Water leaves our pool robot through this cover, which also houses the lid's latch.

Datum: the pump axis, y to the rear, z from the pool floor.
- Impeller: 71 mm across, blades from z 174 to 189, blowing upward. It needs a close wall round it. A 12 mm test finger must not pass from above.
- Shell bosses for 3.5 mm screws: x ±61, y -58, z 230; and x 0, y 52, z 243.
- Lid: its edge is an arc of 222.3 mm radius about y 126.
- Latch: a button 68 mm wide slides 6 mm rearward. Its stem, 6.4 mm wide, passes down between y -78 and -66 to a bolt whose top is at z 226.3. The 6 mm return spring pushes from y -48, z 223.
- Cable well: 22 mm across at x 108, y -7.
- Shell openings: the pump's suction side is open upward across x ±97 from y -17 to 44, and through a round hole about 80 mm across on the pump axis. The latch's hollow in the shell ends at y -31.

Outer skin and shell come as surfaces. Air must not stay trapped, and pump suction must not reach the lid's space. Sun, chlorine; 20,000 a year.

One ASA moulding does three jobs, so duct, grille and latch pocket all draw vertically. The duct hangs to z 174 and leaves about 1.7 mm round the blades. Twelve spokes and one ring, 7 mm deep, close its mouth. The widest gap, between ring and rim, is about 11.3 mm, so the 12 mm finger stops there.

The latch pocket has a 2.5 mm floor at z 229. A slot through it gives the stem its 6 mm, and a small block beneath holds the spring. Across the cover at y -23 a 1.4 mm bulkhead comes down to the shell and shuts the pump's side off from the lid's. A wall round the cable well closes the corner there.

The front edge is cut to 222 mm radius, which leaves 0.3 mm to the lid. The screws sit in sunk wells. A window in the side of each well reaches almost to the roof there and lets the air out. Ahead of the bulkhead that is not enough: the two front windows end at about z 236, while the roof's inside climbs to z 246 at the bulkhead, so air up to 10 mm deep would stay trapped. Two 7 mm holes straight down through the roof, at x ±40, y -29, let it out. Under 3 mm holes, surface tension would still hold back some 6 mm of it.

The part in CadQuery (millimetres):

```python
"""Outlet cover."""

import math
import cadquery as cq

DRAFT = 0.7  # degrees, on bosses, ribs and bores
WALL = 2.8  # covers and chassis
SHUT_OFF = 4  # degrees, on the edges of windows that the mould's halves close on each other in
ROOT_R = 0.8
SHELL_ROWS = [
    (-214, 108, 110, 207, 99, 209.5, 79, 211.5, 70, 212.5, 49),
    (-190, 140, 110, 206, 130, 208, 100, 212.3, 91, 213.4, 59),
    (-160, 174, 105, 201, 163, 206, 122, 213, 114, 214.4, 71),
    (-120, 201, 100, 194, 190, 204, 144, 213.5, 137, 215.3, 86),
    (-70, 223, 95, 187, 210, 202, 163, 214, 156, 215.8, 105),
    (-10, 237, 85, 181, 221, 200, 174, 214, 168, 216, 122),
    (45, 238, 85, 177, 223, 196, 174, 214, 170, 216, 125),
    (105, 228, 85, 172, 216, 188, 166, 213, 163, 215.5, 114),
    (165, 210, 85, 165, 200, 180, 154, 212, 152, 214.5, 98),
    (220, 180, 85, 159, 174, 173, 141, 211, 140, 213.5, 82),
    (272, 142, 85, 152, 139, 170, 127, 210.5, 126, 212.3, 68),  # the tail's top
    (320, 104, 85, 152, 103, 170, 101, 209.5, 100, 211, 55),
]
SHELL_EDGE = 7  # radius at nose and tail
SPINE_ROWS = [
    (-204, 181, 101, 181, 130, 120),
    (-190, 191, 98, 191, 130.5, 139),
    (-170, 198, 93, 197, 127, 163),
    (-130, 215, 89, 214, 119.5, 193),
    (-90, 231, 86, 230, 112.5, 212),
    (-45, 244, 84, 242, 107, 226),
    (0, 251, 81, 248, 103, 233),
    (35, 254, 76, 250, 98, 234),
    (65, 252, 64, 248, 84, 232),  # behind the crest
    (90, 245, 46, 242, 62, 228),
]
SPINE_EDGE = 7
SEAT = 0.15  # a cover's rim above the shell
SEAM_Y, SEAM_R = -96, 222  # the arc between lid and outlet cover
BULKHEAD_Y = -23
ROOF_VENTS, ROOF_VENT_D = [(-40, -29), (40, -29)], 7  # at the roof's highest, ahead of the bulkhead; wide enough for air to break through the water's surface tension
OUTLET_R, GRILLE_Z, GRILLE_H, SPOKES, GRILLE_RING, DUCT_Z = 37, 246.5, 7, 12, 25, 174
DUCT_D = 2 * OUTLET_R + 4.6
BEZEL_Y, BEZEL_ROWS, BEZEL_FALL = -10, [(222, 71, 86), (249, 48, 76)], (-50, 21)  # round the latch. Rows: z, half width, length; where its top starts to fall, and the angle
COVER_SCREWS = [(-61, -58, 230), (61, -58, 230), (0, 52, 243)]  # x, y, top of the shell's boss
DISH_Y, DISH_Z, DISH = -45, 229, (36.5, 39)  # the latch's pocket: rear wall, floor, half width and length
LATCH_TRAVEL = 6
STEM_Y = (-78, -66)
STEM_W = 7
BOLT_Z = 218
ENTRY = (109, -7, 232)
WELL_AT, WELL_D = (108, ENTRY[1], 221), 22  # the relief spring stands in a well, whose floor hugs the cable


def tan(degrees):
    return math.tan(math.radians(degrees))


def turn(*profile):
    """A profile of (r, z) corners revolved about z."""
    return cq.Workplane("XZ").polyline(profile).close().revolve(360, (0, 0, 0), (0, 1, 0))


def boss(spot, d, root, tip, draft=DRAFT):
    """A round boss or pocket, d across at the tip and wider by its draft at the root."""
    height = abs(tip - root)
    radii = (d / 2 + height * tan(draft), d / 2)[::1 if tip > root else -1]
    return cq.Workplane(obj=cq.Solid.makeCone(*radii, height, cq.Vector(spot[0], spot[1], min(root, tip))))


def pin_hole(spots, d, start, end):
    return (
        cq.Workplane("XY", origin=(0, 0, start))
        .pushPoints([(spot[0], spot[1]) for spot in spots])
        .circle(d / 2)
        .extrude(end - start)
    )


def block(u0, u1, v0, v1, root, tip, draft=DRAFT):
    """A rib, pad or pocket of this size at the tip and wider by its draft at the root."""
    grow = abs(tip - root) * tan(draft)
    return (
        cq.Workplane("XY", origin=((u0 + u1) / 2, (v0 + v1) / 2, root))
        .rect(abs(u1 - u0) + 2 * grow, abs(v1 - v0) + 2 * grow)
        .extrude(tip - root, taper=draft)
    )


def inside_corners(part, where):
    """The edges at which two faces meet in a sharp notch, and whose middle lies at such a place."""
    body = part.val()

    def is_notch(edge):
        faces = edge.ancestors(body, "Face").Faces()
        if len(faces) != 2:
            return False
        middle = edge.positionAt(0.5)
        if not where(middle):
            return False
        a, b = (face.normalAt(middle) for face in faces)
        # beside a notch there is material, beside an outer corner there is none
        return a.cross(b).Length > 0.5 and body.isInside(middle + (a - b) * 0.05)

    return part.edges().filter(is_notch)


CLEAR = {2.9: 3.2, 3.5: 3.9, 4.2: 4.6}


def row_at(rows, s):
    """The row at s, on smooth curves through the given rows."""
    def slope(k):
        a, b, c = rows[max(k - 1, 0)], rows[k], rows[min(k + 1, len(rows) - 1)]
        if a is b or b is c:
            return [(v - u) / (c[0] - a[0]) for u, v in zip(a, c)]
        p, q = b[0] - a[0], c[0] - b[0]
        return [((v - u) / p * q + (w - v) / q * p) / (p + q) for u, v, w in zip(a, b, c)]

    k = min(max(sum(r[0] <= s for r in rows) - 1, 0), len(rows) - 2)
    h = rows[k + 1][0] - rows[k][0]
    t = (s - rows[k][0]) / h
    return [(1 + 2 * t) * (1 - t) ** 2 * a + t * (1 - t) ** 2 * h * p + t * t * (3 - 2 * t) * b + t * t * (t - 1) * h * q
            for a, b, p, q in zip(rows[k], rows[k + 1], slope(k), slope(k + 1))]


def both_sides(half):
    return [(-u, z) for u, z in half[::-1]] + half


def inset(corners, s, wall, more):
    """The clockwise corners of the section at s, moved in by a wall (square to the skin) and by more (in the section's plane)."""
    here, ahead = ([cq.Vector(u, z) for u, z in corners(v)] for v in (s, s + 0.1))
    ways = [(b - a).normalized() for a, b in zip(here, here[1:])]
    out = []
    for p, q, a, b in zip(here, ahead, [ways[0], *ways], [*ways, ways[-1]]):
        along = (a + b).normalized()
        inward, bend = cq.Vector(along.y, -along.x), along.dot(a)
        out.append(p + inward * ((wall * math.hypot(1, (q - p).dot(inward) / 0.1) + more) / (0.25 + 0.75 * bend)))
    out[0], out[-1] = out[0] - ways[0] * wall, out[-1] + ways[-1] * wall  # a room runs past the open side
    return out


def skin(corners, start, end, edge, wall, place, step=22):
    """A smooth solid lofted through rounded sections from start to end, both ends closed with an edge radius; with a wall, the room inside it."""
    r, turns = edge - wall, [math.radians(a) for a in (75, 57, 38, 19)]
    nose = [(edge - r * math.sin(a), r * (1 - math.cos(a))) for a in turns] + [(edge, 0), (edge + 3, 0), (edge + 9, 0)]
    first, last = start + edge + 20, end - edge - 20
    count = round((last - first) / step)
    stations = [(start + d, more) for d, more in nose] + [(first + (last - first) * k / count, 0) for k in range(count + 1)] + [(end - d, more) for d, more in nose[::-1]]
    wires = []
    for s, more in stations:
        points = [cq.Vector(*place(s, p.x, p.y)) for p in inset(corners, s, wall, more)]
        knots = [points[0], *((a + b) * 0.5 for a, b in zip(points[1:-2], points[2:-1])), points[-1]]
        curves = [cq.Edge.makeBezier([a, b, c]) for a, b, c in zip(knots, points[1:], knots[1:])]
        wires.append(cq.Wire.assembleEdges(curves + [cq.Edge.makeLine(points[-1], points[0])]))
    return cq.Workplane(obj=cq.Solid.makeLoft(wires))


NOSE_Y, TAIL_Y = SHELL_ROWS[0][0], SHELL_ROWS[-1][0]


def seam_z(y):
    return row_at(SHELL_ROWS, y)[10]


def endwise(s, start, end):
    """1 at the start, -1 at the end: the share of the end faces' lean."""
    return (start + end - 2 * s) / (end - start)


def hull(wall=0.0):
    """The shell's outer skin, as a solid above its lower seam."""
    def corners(y):
        _, top, crown, *rest = row_at(SHELL_ROWS, y)
        return both_sides([(crown, top), *zip(rest[::2], rest[1::2])])

    return skin(corners, NOSE_Y, TAIL_Y, SHELL_EDGE, wall, lambda y, x, z: (x, y + (z - seam_z(y)) * tan(1.5) * endwise(y, NOSE_Y, TAIL_Y), z))


def spine(wall=0.0):
    """Lid and outlet cover as one body, reaching down into the hull."""
    def corners(y):
        _, top, crest_x, crest_z, foot_x, foot_z = row_at(SPINE_ROWS, y)
        return both_sides([(crest_x - 30, top), (crest_x - 7, crest_z), (crest_x + 4, crest_z - (crest_z - foot_z) * 0.1),
                           (foot_x - 1, foot_z + (crest_z - foot_z) * 0.36), (foot_x + 1.5, foot_z - 14)])

    start, end = SPINE_ROWS[0][0], SPINE_ROWS[-1][0]
    return skin(corners, start, end, SPINE_EDGE, wall, lambda y, x, z: (x, y + (z - row_at(SPINE_ROWS, y)[5]) * tan(1) * endwise(y, start, end), z), step=18)


def top_of(solid, x, y):
    """The height of a skin over a spot."""
    line = cq.Edge.makeLine(cq.Vector(x, y, 0), cq.Vector(x, y, 400))
    return max(v.Z for v in line.intersect(solid.val()).Vertices())


def under(solid, z):
    """A skin with all that lies below z: what hangs from a roof is trimmed to this."""
    return solid.union(cq.Workplane("XY").box(500, 500, z, centered=(True, True, False)))


def half_oval(z, y, half_width, length):
    arc = cq.Edge.makeEllipse(half_width, length, cq.Vector(0, y, z), angle1=180, angle2=360)
    return cq.Wire.assembleEdges([arc, cq.Edge.makeLine(arc.endPoint(), arc.startPoint())])


def dish(wall):
    """The latch's pocket, grown by a wall."""
    ovals = [half_oval(DISH_Z - wall, DISH_Y + wall, DISH[0] + 0.6 * wall, DISH[1] + 1.4 * wall),
             half_oval(DISH_Z + 25, DISH_Y + wall + 1, DISH[0] + 1.2 * wall + 1.5, DISH[1] + 2 * wall + 2.5)]
    return cq.Workplane(obj=cq.Solid.makeLoft(ovals, True))


def crown(wall=0.0):
    """The spine with the bezel that swells round the latch and runs into the outlet's mouth."""
    (knee, fall), top = BEZEL_FALL, BEZEL_ROWS[1][0] - wall
    ovals = [half_oval(z, BEZEL_Y, half - wall, length - wall) for z, half, length in BEZEL_ROWS]
    profile = (
        cq.Workplane("YZ")
        .workplane(offset=-80)
        .polyline([(knee - 50, 210), (0, 210), (0, top - 0.2), (knee, top - 0.2), (knee - 50, top - 50 * tan(fall))])
        .close()
        .extrude(160)
        .edges(cq.selectors.NearestToPointSelector((0, knee, top - 0.2)))
        .fillet(40 - wall)
    )
    bezel = (
        cq.Workplane(obj=cq.Solid.makeLoft(ovals, True))
        .intersect(profile)
        .edges()
        .filter(lambda e: e.geomType() == "BSPLINE" and e.Center().z > 230 and e.Center().y < BEZEL_Y - 1)
        .fillet(5 - wall)
    )
    return spine(wall).union(bezel)


def make_outlet_cover():
    floor, low = DISH_Z - 2.5, GRILLE_Z - GRILLE_H
    shell, outer = hull(-SEAT), spine()
    roof = under(crown(WALL / 2), 225)

    # a bulkhead behind the latch and a wall round the cable close the cover onto the shell
    screens = (
        block(-110, 110, BULKHEAD_Y - 0.7, BULKHEAD_Y + 0.7, 255, 225)
        .union(boss(WELL_AT, WELL_D + 4.4, 255, 225, draft=1))
        .cut(shell)
    )

    hung = boss((0, 0), DUCT_D, 260, DUCT_Z, draft=0.5).union(dish(2.5)).intersect(roof)

    wells = screens
    for x, y, z in COVER_SCREWS:
        wells = wells.union(boss((x, y), 14.4, 260, z, draft=5))
    wells = wells.intersect(roof)

    grille = turn((GRILLE_RING - 0.95, -GRILLE_H / 2), (GRILLE_RING + 0.95, -GRILLE_H / 2), (GRILLE_RING + 0.7, GRILLE_H / 2), (GRILLE_RING - 0.7, GRILLE_H / 2))
    spoke = (
        cq.Workplane("YZ")
        .workplane(offset=-OUTLET_R - 1)
        .polyline([(-0.95, -GRILLE_H / 2), (0.95, -GRILLE_H / 2), (0.7, GRILLE_H / 2), (-0.7, GRILLE_H / 2)])
        .close()
        .extrude(2 * OUTLET_R + 2)
    )
    for k in range(SPOKES // 2):
        grille = grille.union(spoke.rotate((0, 0, 0), (0, 0, 1), k * 360 / SPOKES))
    grille = (
        grille.union(boss((0, 0), 8, -GRILLE_H / 2, GRILLE_H / 2, draft=2))
        .cut(boss((0, 0), 4.4, -GRILLE_H / 2, GRILLE_H / 2 - 2, draft=2))
    )

    cover = (
        crown()
        .cut(crown(WALL))
        .cut(shell)
        .intersect(cq.Workplane("XY", origin=(0, SEAM_Y + SEAM_R, 150)).circle(SEAM_R).extrude(120))
        .union(hung)
    )
    cover = inside_corners(cover, lambda p: abs(p.x) < DISH[0] + 5 and DISH_Y - DISH[1] - 3 < p.y < DISH_Y + 3).fillet(ROOT_R)  # round the latch's pocket
    cover = inside_corners(cover, lambda p: math.hypot(p.x, p.y) < DUCT_D / 2 + 1).fillet(ROOT_R)  # and round the duct
    cover = (
        cover.union(wells)
        .cut(turn((0, DUCT_Z - 1), (OUTLET_R + 0.3, DUCT_Z - 1), (OUTLET_R - 0.3, low), (OUTLET_R, GRILLE_Z), (OUTLET_R + 1.6, 260), (0, 260)))
        .union(grille.translate((0, 0, GRILLE_Z - GRILLE_H / 2)))
        .cut(dish(0))
    )
    cover = inside_corners(cover, lambda p: abs(p.z - DISH_Z) < 0.1 and p.y < DISH_Y + 1).fillet(ROOT_R)
    cover = (
        cover.cut(block(-STEM_W / 2 - 0.2, STEM_W / 2 + 0.2, STEM_Y[0], STEM_Y[1] + LATCH_TRAVEL, floor - 1, DISH_Z + 1, draft=0))
        .union(block(-2.5, 2.5, DISH_Y - 3, DISH_Y - 1, floor + 1, BOLT_Z + 2.3))  # the spring's seat
    )

    # A window in the side of each screw's well, from its foot to 4 below the outer skin, lets out air;
    # ahead of the bulkhead the roof rises higher than the windows, and has vents of its own.
    for x, y, z in COVER_SCREWS:
        top = top_of(outer, x, y)
        cover = (
            cover.cut(boss((x, y), 10, 260, z + 2.4, draft=6))
            .cut(boss((x, y), 10, 260, top - 3, draft=36))
            .cut(block(x + 4.2, x + 9, y - 3, y + 3, z - 1, top - 4, draft=SHUT_OFF))
        )
    return (
        cover.cut(pin_hole(COVER_SCREWS, CLEAR[3.5], 220, 260))
        .cut(pin_hole(ROOF_VENTS, ROOF_VENT_D, 240, 260))
        .cut(boss(WELL_AT, WELL_D + 0.4, 260, 225, draft=1))
    )


result = make_outlet_cover()
```
